- Closes the long rear side of the sheet-steel cabinet under a palletizing robot.
- Datum: x from the lift's axis, z from the floor.
- It stands on a steel deck at z = 160.
- It covers the edge of a 2 mm bent shell: up at x = −355, level at z = 1,020 as far as x = 590, then sloping to x = 800, z = 870. The shell's bends have an outside radius of 4.
- Below the slope an end wall meets it at x = 800.
- An air valve of 0.22 kg hangs inside on two M4 screws at x = −300, z = 385 and 415.
- The lift carries the arm, so the wall sees only knocks and leaning.
- A pallet stands 43 mm outside it. 200 a year.

Nothing of the arm's load reaches this wall, so it only has to close the cabinet and keep it square. I cut it flat from 2 mm DC01, the same thickness as the shell, so both edges melt alike in the weld. Every edge is backed by shell, deck or end wall, so it needs no flanges and no bends.

The outline follows the shell's outside from x = −355 to 800 and z = 160 to 1,020, with the slope at the right. The corners above the deck have a 4 mm radius, so they run flush with the shell's bends instead of standing out as points. Two Ø4.5 holes, 30 mm apart, take the valve's screws. The laser makes them with the outline, so the valve needs no marking out.

The part in CadQuery (millimetres):

```python
"""Back wall, drawn lying flat: x from the lift's axis, y up from the floor (the brief's z), z from its outer face into the cabinet."""

import cadquery as cq

CLEARANCE = {2.5: 2.9, 3: 3.4, 4: 4.5, 5: 5.5, 6: 6.6, 8: 9, 10: 11, 12: 13.5}
SHEET = 2
BEND_R = 2
CABINET_TOP = 1020
CABINET_LEFT = -355
CABINET_FOOT, CABINET_RIGHT = 160, 800
DESK_X, DESK_Z = 590, 870  # the sloping end
VALVE_AT, VALVE_HOLES, VALVE_SCREW = (-300, 400), 30, 4  # on the back wall

WALL_OUTLINE = [
    (CABINET_LEFT, CABINET_FOOT),
    (CABINET_LEFT, CABINET_TOP),
    (DESK_X, CABINET_TOP),
    (CABINET_RIGHT, DESK_Z),
    (CABINET_RIGHT, CABINET_FOOT),
]

VALVE_SPOTS = [(VALVE_AT[0], VALVE_AT[1] + side * VALVE_HOLES / 2) for side in (1, -1)]

wall = (
    cq.Workplane("XY")
    .polyline(WALL_OUTLINE)
    .close()
    .extrude(SHEET)
    .edges("|Z")
    .edges("not <Y")
    .fillet(BEND_R + SHEET)
    .faces(">Z")
    .workplane(origin=(0, 0, 0))
    .pushPoints(VALVE_SPOTS)
    .hole(CLEARANCE[VALVE_SCREW])
)

result = wall
```
